Three of these cross-members carry each module of a plasma cutting table, between two side plates whose inner faces are 3,360 mm apart. Five slotted plates stand on top of each member, at the middle and at 800 and 1,600 mm to either side, with their undersides 150 mm above the floor. A foot under the middle reaches 50 mm above the floor. With the heaviest plate on the table, the three inner slotted plates press down with up to 8 kN each and the outer two with up to 3.5 kN. Slag falls past all day, and the cutting current returns through the joints. Volume: 540 a year.

The foot and the slotted plates fix the height at 100 mm; section and wall are free. A hollow section of S235, 60 x 100 x 4 mm, needs only sawing to 3,360 mm and drilling.

The member is a beam of two 1,680 mm spans. With 8 kN near the middle of each, the moment over the foot is 3/16 x 8 kN x 1.68 m = 2.5 kN m. On a section modulus of about 30.5 cm³ that is 83 MPa, which leaves a margin for plate set down hard.

Welding the ends to the side plates closes the tube, so a 6 mm vent near each end lets the hot air out. The vents are in the underside, where slag can't fall in. The steel stays bare: paint would burn off and would insulate the current's path.

The model, in FreeCAD:

```python
"""Bearer. Its middle is at x = 0; z = 0 is its underside, 50 mm above the floor."""

import FreeCAD as App
import Part
from FreeCAD import Vector


def pair(half, middle=0):
    return (middle - half, middle + half)


TABLE_W = 3380
TABLE_SIDE_T = 10
BEARER_W = 60
BEARER_H = 100
BEARER_WALL = 4


def rounded_bar(x, w, h, r):
    """A bar along x, centred on the x axis, with its long edges rounded."""
    length = x[1] - x[0]
    bar = Part.makeBox(length, w, h, Vector(x[0], -w / 2, -h / 2))
    long_edges = [e for e in bar.Edges if e.BoundBox.XLength > length / 2]
    return bar.makeFillet(r, long_edges)


def hollow_section(x, w, h, wall, r):
    outside = rounded_bar(x, w, h, r)
    inside = rounded_bar(x, w - 2 * wall, h - 2 * wall, r - wall)
    return outside.cut(inside)


bearer = hollow_section(pair(TABLE_W / 2 - TABLE_SIDE_T), BEARER_W, BEARER_H, BEARER_WALL, 2 * BEARER_WALL)
bearer = bearer.translated(Vector(0, 0, BEARER_H / 2))
for x in pair(1500):  # vents
    bearer = bearer.cut(Part.makeCylinder(6 / 2, BEARER_WALL, Vector(x, 0, 0)))

result = bearer
Part.show(result)
```
